A wafer-frame rack stands on a machine stage and is centred there by two sloped guides. This part ties the rack's side walls together near the front and meets those guides. Sizes in mm from the middle of its underside, which is 0.5 above the stage.
- Side walls: flat faces 370 apart. Each has clearance holes for two M4 screws, 15 in front of and behind the middle, and a slip hole for a 3 mm dowel at the middle, all 7 up. Screws reach 7.5 past the wall face; dowels stand 4 into the wall.
- Stage guides: need a sloped face on each side, from 113.5 off centre at the underside to 129 at 9.5 up, lying 24 to 29 in front of the middle.
- Room: 17.5 high; a lock arm sweeps 41 in front of the middle.
- Load: a full rack, 111 N, settling on the guides.
- Washed in deionised water; 600 a year.

The length and the end holes are fixed by the walls, so the question is how little metal can join them. I mill it from 6061-T6 bar, 58 mm wide and 17 mm high, and anodise it. A 13 mm deep hollow runs right through from front to back, leaving a 4 mm web on top and a 10 mm block at each end.

Those blocks give the M4 screws thread for their full 7.5 mm, and hold each dowel in a 2.98 mm seat, 7 mm deep. The dowel is tight here and slips into the wall.

Two lugs stay standing at the front edge, 5 mm thick, so they fill exactly the strip the guides use. Each starts 77.5 mm off centre and ends in the sloped face, so the rack's weight slides it to the middle. Above the slope the lug runs into the web. The top front edge has a 1 mm chamfer.

The part in CadQuery (millimetres):

```python
"""Front member."""

import cadquery as cq

SPAN = 370  # between the walls' seat faces
SEAT = SPAN / 2
M4 = 4
DOWEL_SEAT, DOWEL_SEAT_DEPTH = 2.98, 7  # tight in the cross members
MEMBER_H = 17
MEMBER_END = 10
RIB_T = 5
HOLLOW_L = SPAN - 2 * MEMBER_END
HOLLOW_H = 13
FRONT_W = 58
FRONT_CHAMFER = 1
LUG_IN, LUG_TOE, LUG_OUT, LUG_RISE = 77.5, 113.5, 129, 9.5
MEMBER_SCREW_Z, MEMBER_SCREW_EDGE = 7, 14
SIDES = (-1, 1)  # left, right
ON_BASE = (True, True, False)


def plain_member(width):
    """A bar with two screws and a dowel in each end."""
    member = cq.Workplane("XY").box(SPAN, width, MEMBER_H, centered=ON_BASE)
    for side in SIDES:
        end = cq.Workplane("YZ", origin=(side * SEAT, 0, MEMBER_SCREW_Z))
        screws = (
            end.pushPoints([(s * (width / 2 - MEMBER_SCREW_EDGE), 0) for s in SIDES])
            .circle(M4 / 2)
            .extrude(-side * MEMBER_END)
        )
        dowel = end.circle(DOWEL_SEAT / 2).extrude(-side * DOWEL_SEAT_DEPTH)
        member = member.cut(screws).cut(dowel)
    return member


hollow = cq.Workplane("XY").box(HOLLOW_L, FRONT_W, HOLLOW_H, centered=ON_BASE)

# Lugs that centre the cassette on the stage
lug = (
    cq.Workplane("XZ", origin=(0, -FRONT_W / 2, 0))
    .polyline([(LUG_IN, 0), (LUG_TOE, 0), (LUG_OUT, LUG_RISE), (LUG_OUT, HOLLOW_H), (LUG_IN, HOLLOW_H)])
    .close()
    .extrude(-RIB_T)
)

result = (
    plain_member(FRONT_W)
    .cut(hollow)
    .union(lug)
    .union(lug.mirror("YZ"))
    .faces(">Z")
    .edges("<Y")
    .chamfer(FRONT_CHAMFER)
)
```
